- Joins a pair of hinge lugs to the front tube of a tilting stone table, or of the base under it.
- The tube's face is 120.65 mm high with 19 mm rounded corners. It has four M16 threads at 72 mm left and right of centre, 33 mm above and below.
- The lugs are welded to the leaf's front. The base's pair spans 108.1 mm over its outer faces, the table's pair 68 mm; their feet run from 51 mm on the pivot's side of centre to 52 mm on the other.
- The pivot's axis is 73 mm above or below the leaf's centre.
- Worst load: 30 kN at the pivot, as a 1000 kg slab starts to rise. It pulls the base's leaf away from its tube and presses the table's leaf to its own.
- The hinge must come off without cutting welds.
- Outdoor damp and slurry; 240 a year.

On the base the pull acts 73 mm off centre, so it tries to peel the leaf from the tube. It pivots where the tube's flat ends, 41 mm beyond centre, so the nearer two screws carry about 23 kN each: 30 kN x 114 mm shared over the four screws by their distance.

Between a lug's outer face and a screw there are 72 - 54 = 18 mm. In plate 19.05 mm thick, 23 kN x 18 mm over 60 mm of height gives about 114 MPa, half of S235's yield.

The table's lugs stand closer together, 72 - 34 = 38 mm from the screws, but there the load presses the leaf to the tube. It tips about the nearer end of the flat, 73 - 41 = 32 mm from the pivot's axis, so the farther two screws carry about 6.4 kN each. Over the same 60 mm that gives about 67 MPa.

The leaf is laser-cut, 190 x 120 mm, with 8 mm corners. Its height matches the tube and holds the full lug feet. Its width leaves 23 mm outside each screw centre.

Four 17.5 mm clearance holes let the welded hinge be bolted on and removed. One flat shape serves both halves of the hinge.

The model, in OpenSCAD:

```openscad
// Hinge leaf.

$fn = 96;

T19 = 19.05;
CLEAR_16 = 17.5;  // ISO 273 medium

function row(count, pitch, middle = 0) =
    [for (k = [0 : count - 1]) middle + (k - (count - 1) / 2) * pitch];

function grid(firsts, seconds) = [for (a = firsts, b = seconds) [a, b]];

LEAF = [190, 120];
LEAF_SCREWS = grid(row(2, 144), row(2, 66));
corner = 8;

module slab(size, corner) {
    offset(r = corner)
        square([size[0] - 2 * corner, size[1] - 2 * corner], center = true);
}

module holes(d, places) {
    for (at = places)
        translate(at)
            circle(d = d);
}

rotate([90, 0, 0])
    linear_extrude(height = T19)
        difference() {
            slab(LEAF, corner);
            holes(CLEAR_16, LEAF_SCREWS);
        }
```
